A sprung wheel arm turns on a steel tube of 24 mm outside diameter, and its swing ends when a plate on that tube meets a fixed rubber buffer. The buffer is a sleeve 26 mm in diameter and 60 mm long, parallel to the tube, with its centre 37 mm from the pivot axis. One plate stops the arm upward and an identical one downward, each lying radially, with its middle plane through the pivot axis. The worst bump presses the arm on its stop with 110 N·m. A fixed plate passes 41 mm from the pivot axis, and the arm's side plates are 86 mm apart. Mud and water reach everything. With two plates in each of four arms, 2,400 are needed a year.

The plate is a short cantilever, so its root decides the thickness. It touches the buffer about 33 mm from the pivot, where 110 N·m becomes 3.3 kN. The root on the tube is 21 mm nearer the axis. At 56 mm wide and 6.35 mm thick it works at 187 MPa in S355. The next gauge down, 4.76 mm, would stand at 333 MPa and leave nothing for the weld.

The width keeps the plate within the 60 mm sleeve, so the rubber is loaded over nearly its whole length. The plate reaches 39 mm from the axis: almost 6 mm past the contact line, for when the rubber flattens, and still nearly 2 mm clear of the fixed plate.

It is laser cut as a rectangle with two 3 mm corners, welded to the tube along its straight edge and coated with the arm.

The part in build123d (millimetres):

```python
"""Stop plate. X points outward from the pivot axis, which runs along Y at half the plate's thickness (x = 0, z = THICK / 2)."""

from build123d import *

THICK = 6.35
TUBE_D = 24
STOP_W, STOP_REACH = 56, 39


def outline(points, plane=Plane.XY):
    """A closed outline; a third number is that corner's radius."""
    with BuildSketch(plane) as sketch:
        with BuildLine():
            Polyline(*[p[:2] for p in points], close=True)
        make_face()
        for x, y, radius in (p for p in points if len(p) > 2):
            fillet(sketch.vertices().sort_by_distance((x, y, 0))[0], radius)
    return sketch.sketch


with BuildPart() as plate:
    extrude(outline([(TUBE_D / 2, -STOP_W / 2), (STOP_REACH, -STOP_W / 2, 3), (STOP_REACH, STOP_W / 2, 3), (TUBE_D / 2, STOP_W / 2)]), amount=THICK,
            dir=(0, 0, 1))

result = plate.part
```
